- Cross-rail of the guard that stops goods from falling back off a truck's forks.
- It spans between the two sides of a bent steel hoop, 1,005 mm apart inside. The hoop's strip is 55 mm deep from front to back.
- Four upright slats stand on the rail at ±110 and ±330 mm from the middle. They are 45 mm deep and set back 5 mm from the hoop's front edge.
- Worst case: the truck brakes while the forks lean back, and the goods press on the guard with 3 kN. The rail takes half, spread along its length.
- Nothing may stand out ahead of the hoop.
- All parts can be welded. 200 a year.

The goods push straight back, so the rail should be deep in that direction. I lay a flat bar with its broad side level: 55 mm from front to back, flush with the hoop, and 8 mm thick.

Taken as simply supported, it sees 1,500 N × 1.005 m / 8 = 188 N m. Its modulus that way is 8 × 55² / 6 = 4,033 mm³, so the stress is 47 MPa. The same bar stood upright, with its broad face to the load, would have 587 mm³ and reach 321 MPa, beyond what S235 can take.

Lying level also gives the slats a seat. They are 45 mm deep, which leaves 5 mm at front and rear for a weld. The bar is sawn to 1,005 mm and welded between the hoop's sides, with no holes or bends.

The part in CadQuery (millimetres):

```python
"""Backrest rail."""

import cadquery as cq

BACKREST_WASHER = (13, 24, 2.5)
UPPER_BAR = (1000, 120)
BACKREST_D = 55
BACKREST_T = 8
BACKREST_Y = UPPER_BAR[0] / 2 + BACKREST_WASHER[2]

length = BACKREST_D
width = 2 * BACKREST_Y
thickness = BACKREST_T

result = cq.Workplane("XY").box(length, width, thickness, centered=(True, True, False))
```
